A folding drone arm is drawn shut by a hand lever at the end of a pull link. We need 18,000 levers a year. All sizes are from the lever's pin axis, with the lever shut.

- Pin: a hardened 5 mm dowel, 20 mm long, held in the lever. The link, 4 mm thick and 12 mm wide with a round end, turns on its middle.
- The lever pushes against two 6 mm set screws, 7.5 mm either side of the link's mid-plane. Their flat ends stand 9.2 mm from the axis.
- Link force 3 kN; hand force at most 100 N. It must stay shut under vibration.
- It opens 100° and stops there.
- Shut, it lies on a rest 2.5 mm from the axis. A spring catch grips it 68 to 75 mm out and fits a bar 10 mm wide and 5 mm thick.
- An inductive sensor 49 mm out must detect it across 0.5 mm.
- Outdoors, wet and dusty.

The screws put 3 kN on a small rubbing surface, and an inductive sensor sees steel best, so the lever is alloy steel. The cam, fork and tapered handle would take a lot of milling. At 18,000 a year I mould them in metal powder, with a slide for the link's slot. The cam's rim is then hardened and the pin hole ground for a press fit. Alloy steel rusts in the wet, so the finished lever is blackened and oiled. The black layer alone won't keep rust off: the lever must be oiled again in service.

The cam is a 6.8 mm radius set 2.5 mm off the pin. It shuts 12° past its highest point, so the link's pull holds it closed. The body is 20 mm wide, so that a cheek on each side of the 5 mm slot bears on each screw. The slot ends 6.6 mm beyond the pin: the link's round end clears it, but its flank meets it at about 100° and stops the lever.

The handle narrows to the 10 x 5 mm that the catch needs and reaches 76 mm, just past it. That length keeps the hand force down.

The part in CadQuery (millimetres):

```python
"""Latch lever."""

import math
import cadquery as cq

DRAFT = 1
LATCH_PIN = 5
LATCH_IN = 2.3
CAM_R, CAM_LIFT, CAM_PAST, LEVER_W = 6.8, 2.5, 12, 20  # the cam shuts 12 degrees past its centre
HANDLE_LEN, HANDLE_W, HANDLE_T = 76, 10, 5
LEVER_THROAT = 6.6
LATCH_SEAT = LATCH_PIN - 0.02


def polar(r, angle, about=(0, 0)):
    return about[0] + r * math.cos(math.radians(angle)), about[1] + r * math.sin(math.radians(angle))


def tan(angle):
    return math.tan(math.radians(angle))


def side(z, inset=0):
    """The lever's outline at height z, drawn in by inset."""
    cam = polar(CAM_LIFT, 180 + CAM_PAST)
    slope = math.degrees(math.atan2(3 - HANDLE_T / 2, 10))
    trim = 20 * tan(slope / 2)

    # centres of the 2 mm fillets between the cam and the handle
    low = (cam[0] + math.sqrt((CAM_R + 2) ** 2 - (-5 - cam[1]) ** 2), -5)
    high = (cam[0] + math.sqrt((CAM_R + 2) ** 2 - (5 - cam[1]) ** 2), 5)
    low_angle = math.degrees(math.atan2(low[1] - cam[1], low[0] - cam[0]))
    high_angle = math.degrees(math.atan2(high[1] - cam[1], high[0] - cam[0]))

    # centre, radius (negative where hollow), first and last angle of the outward normal
    bends = [
        (low, -2, low_angle, -90),
        ((14 - trim, 17), 20, -90, -90 + slope),
        ((24 + trim, -HANDLE_T / 2 - 20), -20, -90 + slope, -90),
        ((HANDLE_LEN - 1, -HANDLE_T / 2 + 1), 1, -90, 0),
        ((HANDLE_LEN - 1, HANDLE_T / 2 - 1), 1, 0, 90),
        ((24 + trim, HANDLE_T / 2 + 20), -20, 90, 90 - slope),
        ((14 - trim, -17), 20, 90 - slope, 90),
        (high, -2, 90, high_angle),
    ]
    arcs = [
        [polar(r - inset, angle, centre) for angle in (a0, (a0 + a1) / 2, a1)]
        for centre, r, a0, a1 in bends
    ]

    start, middle, end = arcs[0]
    line = cq.Workplane("XY", origin=(0, 0, z)).moveTo(*start).threePointArc(middle, end)
    for first, middle, end in arcs[1:]:
        line = line.lineTo(*first).threePointArc(middle, end)
    back = polar(CAM_R - inset, (high_angle + low_angle + 360) / 2, cam)
    return line.threePointArc(back, start).close().val()


half = cq.Solid.makeLoft([side(0), side(LEVER_W / 2, LEVER_W / 2 * tan(0.3))], True)

# the lever narrows from the cam to the handle
shoulder = (
    cq.Workplane("XZ")
    .polyline([(10, LEVER_W), (10, LEVER_W / 2), (22, HANDLE_W / 2), (90, HANDLE_W / 2), (90, LEVER_W)])
    .close()
    .extrude(20, both=True)
    .edges(cq.selectors.NearestToPointSelector((22, 0, HANDLE_W / 2)))
    .fillet(10)
)

# the throat narrows toward the handle
mouth = LATCH_IN + 0.25
root = mouth - (LEVER_THROAT + 12) * tan(DRAFT)
throat = (
    cq.Workplane("XZ")
    .polyline([(-12, -mouth), (LEVER_THROAT, -root), (LEVER_THROAT, root), (-12, mouth)])
    .close()
    .extrude(20, both=True)
)

pin_hole = cq.Workplane("XY").circle(LATCH_SEAT / 2).extrude(LEVER_W, both=True)

lever = (
    cq.Workplane(obj=half)
    .cut(shoulder)
    .mirror("XY", union=True)
    .cut(throat)
    .cut(pin_hole)
)

result = lever
```
